In a display model, a rectangular tube inside the cross beam carries a round nacelle at each end. This part joins the two and lets the nacelle come off.

Datum: the centre of the tube's end face.
- Tube: 26 wide x 11 mm high inside. Its floor has 4.5 mm holes for M4 screws, 10 and 32 mm in from the end, driven from below.
- Nacelle: a 120 mm cylinder, its horizontal axis 70 mm beyond the datum and square to the tube. Two M4 threads face the tube, 37 mm to each side along the nacelle.
- The beam's skin leaves an opening 92 mm along the nacelle and 22 mm high.
- Load: 100 N down on the rotor hub, 326 mm aft of the tube's axis.
- No visible slack.
- Six a year.

The load twists the joint with 33 N m and bends it with 100 N x 70 mm = 7 N m. A rectangular plug carries the twist by its shape, so the screws need not. It measures 25.6 x 10.6 mm, and at its shoulder sees 44 MPa of shear and 15 MPa of bending, about 78 MPa combined. 6061-T6 yields near 275 MPa, which leaves room for the tapped holes.

Plug and head are milled from one piece, because a joint between them would sit at the worst section. The plug is 40 mm long and takes both M4 cross screws. It is set 0.2 mm low, so that it lies on the tube's floor, where the screws pull it tight; all the play in height is above.

The head is 90 x 20 mm and ends in a saddle of 60 mm radius. That leaves 10 mm of metal at its thinnest, with two 4.5 mm holes at 74 mm centres for the nacelle's screws.

The model, in build123d:

```python
"""End block. Plug up along z from its shoulder; the saddle below fits the nacelle."""

from build123d import *

HALF_SPAN = 320  # middle of the beam to each nacelle's axis
PLAY = 0.2  # a side, between the plug and the raw tube
LEAD = 0.5
CLEAR = {3: 3.4, 4: 4.5, 5: 5.5, 6: 6.6}  # clearance holes, ISO 273 medium
SPAR_W, SPAR_H, SPAR_WALL, SPAR_L = 30, 15, 2, 500
CROSS_SCREW_X = (218, 240)
END_W, END_H, END_R = 90, 20, 3  # head of the spar's end block
PLUG_L, PLUG_R = 40, 1.5
PLUG_W, PLUG_H = (side - 2 * (SPAR_WALL + PLAY) for side in (SPAR_W, SPAR_H))
PLUG_Y = -PLAY  # the plug lies on the spar's floor, and all its play is above it
POD_D = 120
POD_SCREW_PITCH = 74
POD_R = POD_D / 2

axis = HALF_SPAN - SPAR_L / 2
with BuildPart() as block:
    with BuildSketch():
        RectangleRounded(END_W, END_H, END_R)
    extrude(amount=-END_H)
    with Locations((0, 0, -axis)):
        Cylinder(POD_R, 2 * END_W, rotation=(0, 90, 0), mode=Mode.SUBTRACT)
    with BuildSketch(), Locations((0, PLUG_Y)):
        RectangleRounded(PLUG_W, PLUG_H, PLUG_R)
    extrude(amount=PLUG_L)
    chamfer(block.edges().group_by(Axis.Z)[-1], LEAD)
    with GridLocations(POD_SCREW_PITCH, 0, 2, 1):
        Hole(CLEAR[4] / 2)
    with Locations(Plane.XZ), Locations(*[(0, SPAR_L / 2 - x) for x in CROSS_SCREW_X]):
        Hole(4 / 2)  # M4

result = block.part
```
